Four legs carry a 6.5 kg drone when it lands. Each needs a socket under the hub's lower plate.

Datum: the point where the leg's axis meets the plate's underside; x points the way the leg leans, z up.
- The leg is a 20 mm tube, 27.4° from vertical. Its upper end lies 8 mm down the axis. A cross hole of 4.6, parallel to y, lies 24 mm down the axis; it takes a 4.5 x 25 metal sleeve with an M3 screw.
- M3 screws go up through the plate into fixed threads at x = ±9, y = ±16. Their heads are 5.7 across.
- Worst landing: 90 N upward at the leg's foot, 137 mm out along x.
- Wet grass, grit, knocks.
- Quantity: 120 a year.

The landing bends the joint with 90 N x 137 mm = 12.3 N m. About the flange's outer edge, 14 mm out, that leaves 90 N x 123 mm; the two inner screws have a lever of 23 mm and pull some 240 N each, so the flange is 5 mm thick and 28 x 40 mm.

The tube must not rock, so it goes 28 mm deep, 1.4 diameters, into a bore of 20.3 that leaves 0.15 mm of epoxy all round. The sleeve round it is 25 mm across, which still clears the screw heads by 0.65 mm at y = ±16.

A cross hole of 4.7 takes the metal sleeve. The screw then clamps metal, not nylon that would creep, and holds the leg if the bond fails.

A leaning sleeve on a flat flange suits sintered PA12: no tool, no angled machining, and enough give for knocks.

CAD program (build123d, mm):

```python
"""Leg socket."""

import math
from build123d import *

BELLY = 293
M3_CLEAR = 3.4
CROSS_SEAT = 4.7
SOCKET_PLAY = 0.3
PAD_D = 58
LEG_ROOT, LEG_FOOT = Vector(144, 55, BELLY), Vector(261, 126, PAD_D / 2)
LEG_D = 20
LEG_TOP = 8
LEG_BOLT = 24
SLEEVE_D = 25
SLEEVE_LENGTH = 36
LEG_FLANGE, LEG_FLANGE_T, LEG_FLANGE_ROUND, LEG_SCREWS = (28, 40), 5, 5, (18, 32)
LEG_RUN = LEG_FOOT - LEG_ROOT
LEG_LEAN = math.degrees(math.acos(-LEG_RUN.Z / LEG_RUN.length))
CORNERS = ((-1, -1), (-1, 1), (1, -1), (1, 1))
UP = (Align.CENTER, Align.CENTER, Align.MIN)
DOWN = (Align.CENTER, Align.CENTER, Align.MAX)


def grid(pitches, x=0, y=0):
    return [Vector(x + i * pitches[0] / 2, y + j * pitches[1] / 2) for i, j in CORNERS]


DOWN_THE_LEG = Rot(0, 180 - LEG_LEAN, 0)

with BuildPart() as socket:
    with Locations(DOWN_THE_LEG * Pos(0, 0, -SLEEVE_D / 2)):
        Cylinder(SLEEVE_D / 2, SLEEVE_LENGTH + SLEEVE_D / 2, align=UP)
    Box(80, 80, 40, align=UP, mode=Mode.SUBTRACT)
    with BuildSketch():
        RectangleRounded(*LEG_FLANGE, LEG_FLANGE_ROUND)
        with Locations(*grid(LEG_SCREWS)):
            Circle(M3_CLEAR / 2, mode=Mode.SUBTRACT)
    extrude(amount=-LEG_FLANGE_T)
    with Locations(DOWN_THE_LEG):
        with Locations((0, 0, LEG_TOP)):
            Cylinder((LEG_D + SOCKET_PLAY) / 2, SLEEVE_LENGTH, align=UP, mode=Mode.SUBTRACT)
        with Locations((0, 0, SLEEVE_LENGTH)):
            Cone(LEG_D / 2, LEG_D / 2 + 1, 1, align=DOWN, mode=Mode.SUBTRACT)
        with Locations(Pos(0, 0, LEG_BOLT) * Rot(90, 0, 0)):
            Cylinder(CROSS_SEAT / 2, 2 * SLEEVE_D, mode=Mode.SUBTRACT)

result = socket.part
```
